Four contact clamps in a busbar joint are worked through an opening 26 x 90 mm in a 1.2 mm steel cover; this part closes it and must not go on unless all four are shut. Take the opening's centre on the cover's face as datum. The clamps' paddles lie 12.5 and 37.5 mm above and below it, with their ends 4.2 mm behind the face. Shut, a paddle is 10 mm wide and 18 mm tall; open, it lies across, 18 mm wide. An M4 thread sits 51 mm up; its screw has a nylon washer under the head, 9 mm across and 0.8 mm thick. The flat round the opening is 57 x 115 mm, centred 3 mm up. Sealing is by a foam ring 46 x 109 mm and 2.5 mm thick, on the same centre, to IP55. Removal is with one hand tool.

The interlock comes from two ribs, 1.4 mm thick and 6.5 mm either side of centre. They reach 7.5 mm behind the face, 3.3 mm past the paddles' ends. Their inner faces are 11.6 mm apart, so a shut paddle fits between them and an open one, 18 mm wide, holds the hatch off.

The same ribs save a screw: at the bottom they form hooks that reach 3 mm under the opening's sill. The hooks slope at 45 degrees, so the hatch goes in at a slant and one M4 screw at the top holds it.

The body is a tray, 50 x 112 mm and 4 mm high, with a 2.2 mm top. Its recess is 1.8 mm deep, which squeezes the 2.5 mm foam by 28%. The skirt and a boss round the screw stand on the steel, so tightening can't crush the foam further. The screw's hole lies inside the foam ring, so the nylon washer under the head must keep water out there. Raised pads face the four clamps, with small grips beside them. It is moulded in PC-ABS, with a slide for the hooks.

CAD program (FreeCAD, mm):

```python
"""Hatch. Its skirt stands on the cover, z = 0. Two ribs hook under the hatchway's sill and straddle the cams' paddles:
the hatch seats only when all four clamps are shut, and then keeps them so."""

import math

import FreeCAD as App
import Part
from FreeCAD import Vector

PLAY, DRAFT, DEEP_DRAFT, WALL = 0.2, 1, 0.5, 2.2
BAR_PITCH = 25
BAR_ZS = [(k - 1.5) * BAR_PITCH for k in range(4)]  # L3, L2, L1, N
COVER_T = 1.2
SLOPE = 35
MID_UP = 3
HATCH, HATCH_R, HATCH_TOP, HATCH_SCREW_UP = (50, 112), 4, 4, 51
PHASE_PAD, GRIP, GRIPS, RELIEF = (22, 14), (3, 16), [(x, y) for x in (-18, 18) for y in (-31, 48)], 0.7
HATCHWAY = (26, 90)
HATCH_RIB_X = 6.5
HATCH_RIB_T = 1.4
HATCH_RIB_H = 7.5
HOOK = 3
HATCH_SEAL = (46, 109)
RIM_R = 3


def outline(size, z, r=0):
    """A rectangle about the z axis, with its corners rounded to r."""
    x, y = size[0] / 2 - r, size[1] / 2 - r
    corners = [Vector(x, y, z), Vector(-x, y, z), Vector(-x, -y, z), Vector(x, -y, z)]
    if not r:
        return Part.makePolygon(corners + corners[:1])
    edges = []
    for k, corner in enumerate(corners):
        end = math.radians(90 * (k + 1))
        out = Vector(r * math.cos(end), r * math.sin(end), 0)
        edges.append(Part.makeCircle(r, corner, Vector(0, 0, 1), 90 * k, 90 * (k + 1)))
        edges.append(Part.makeLine(corner + out, corners[(k + 1) % 4] + out))
    return Part.Wire(edges)


def boss(places, size, z0, z1, r=0, taper=0):
    """Returns a block at each place, of that size at z0 and narrowing toward z1."""
    inset = abs(z1 - z0) * math.tan(math.radians(taper))
    end = outline([s - 2 * inset for s in size], z1, r - inset if r else 0)
    block = Part.makeLoft([outline(size, z0, r), end], True, True)
    return [block.translated(Vector(x, y, 0)) for x, y in places]


def pair(x, y=0):
    return [(-x, y), (x, y)]


PHASES = [(0, z) for z in BAR_ZS]

back, sill, centre = HATCH_TOP - WALL, -HATCHWAY[1] / 2, [(0, MID_UP)]

ribs = boss(pair(HATCH_RIB_X), (HATCH_RIB_T, HATCH[1]), back, -HATCH_RIB_H, taper=DEEP_DRAFT)
profile = [(sill - HOOK, back), (sill - HOOK, 0), (sill + PLAY, 0), (sill + PLAY, PLAY - COVER_T), (sill - HOOK, -COVER_T - HOOK),
           (sill, -HATCH_RIB_H), (-sill - HATCH_RIB_H - 1, -HATCH_RIB_H), (back - sill - 1, back)]
points = [Vector(-HATCH[0], y, z) for y, z in profile]
hooks = Part.Face(Part.makePolygon(points + points[:1])).extrude(Vector(2 * HATCH[0], 0, 0))
ribs = [rib.common(hooks) for rib in ribs]

tray = boss(centre, HATCH, 0, HATCH_TOP, HATCH_R, DRAFT)[0]
tray = tray.makeFillet(1.2, [e for e in tray.Edges if e.CenterOfMass.z > HATCH_TOP - 0.01])
tray = tray.cut(boss(centre, [s + 2 * PLAY for s in HATCH_SEAL], 0, back, RIM_R, DRAFT)[0])

pads = boss(PHASES, PHASE_PAD, HATCH_TOP, HATCH_TOP + RELIEF, 2.5, SLOPE)
pads += boss(GRIPS, GRIP, HATCH_TOP, HATCH_TOP + RELIEF, 1, SLOPE)

post = Part.makeCylinder(3.5, back, Vector(0, HATCH_SCREW_UP, 0))
hole = Part.makeCylinder(4.3 / 2, HATCH_TOP + 2, Vector(0, HATCH_SCREW_UP, -1))

hatch = tray.multiFuse(ribs + pads + [post]).removeSplitter().cut(hole)

result = hatch
Part.show(result)
```
